- Shows a robot's state by spreading the light of lamps set in a circle, 73 mm across, under it.
- Datum: the axis of the plastic cap it sits on, and the cap's shoulder, 88.9 mm across.
- Above the shoulder the cap has a groove, 84.1 mm across and 1.1 mm high. A ramp at 35° to the axis leads from it out to a neck of 84.9 mm. The cap's deck is 3 mm up.
- A translucent silicone mat lies on the deck, over the lamps' windows. Its rim, 79 to 82.6 mm across and 1.9 mm thick, must be squeezed to 1.5 mm to keep splashes out.
- The mat's push button, 56.2 mm across, rises through the middle to 5.5 mm and must move freely.
- The ring hides the cap's screws, so it must come off and go back on undamaged.
- 1,000 a year.

Light has to pass and the ring has to snap on and off, so I mould it in a clear grade of ABS. A 2 mm skirt stands on the shoulder, flush with the cap. Inside it a bead projects 0.37 mm into the groove. Going over the neck stretches the ring by 0.37 / 42.1 = 0.9 %. The bead's upper side matches the 35° ramp, so a blade in the notch, 6 mm wide and 0.8 mm high, lifts the ring off without tearing it. The top is 1.5 mm thick with its underside 4.5 mm up, which squeezes the mat to 1.5 mm. Its 57 mm bore leaves 0.4 mm round the button, and its face stands 0.5 mm above the button's, to guard against accidental presses.

The part in CadQuery (millimetres):

```python
"""Light ring. Its bead snaps over the cap's neck into the groove; a blade in its notch lifts it up the groove's ramp, to reach the cap's screws."""

import math
import cadquery as cq

DRAFT = 1
WRIST_D = 90
BELLY, BELLY_AT = 0.7, 4  # the barrels are fuller in the middle
LIGHT_TOP, LENS_HEIGHT, LENS_WALL, LENS_BORE, LENS_BEAD = 81, 6, 2, 57, 0.4
BEAD_TOP = 1.1
BEAD_RAMP = 35
PRY_WIDTH = 6
PRY_HEIGHT = 0.8
LENS_TOP = 1.5


def tan(angle):
    return math.tan(math.radians(angle))


def barrel_r(d, z):
    return d / 2 + BELLY - (z - BELLY_AT) * tan(DRAFT)


def pry_notch():
    """In the light ring's lower edge, at +X."""
    return (
        cq.Workplane("XY", origin=(WRIST_D / 2, 0, 0))
        .box(10, PRY_WIDTH, PRY_HEIGHT, centered=(True, True, False))
    )


outer = barrel_r(WRIST_D, LIGHT_TOP - LENS_HEIGHT)
neck, under = outer - LENS_WALL, LENS_HEIGHT - LENS_TOP
crest = neck - LENS_BEAD + 0.03
bead = [(crest + LENS_BEAD, BEAD_TOP + LENS_BEAD / tan(BEAD_RAMP)), (crest, BEAD_TOP), (crest, 0.7), (neck + 0.1, 0)]
lens = (
    cq.Workplane("XZ")
    .polyline([(outer, 0), (outer - 0.1, LENS_HEIGHT), (LENS_BORE / 2 + 0.1, LENS_HEIGHT), (LENS_BORE / 2, under), (neck, under), *bead])
    .close()
    .revolve(360, (0, 0, 0), (0, 1, 0))
    .faces(">Z")
    .edges(cq.selectors.RadiusNthSelector(-1))
    .fillet(3)
    .cut(pry_notch())
)

result = lens
```
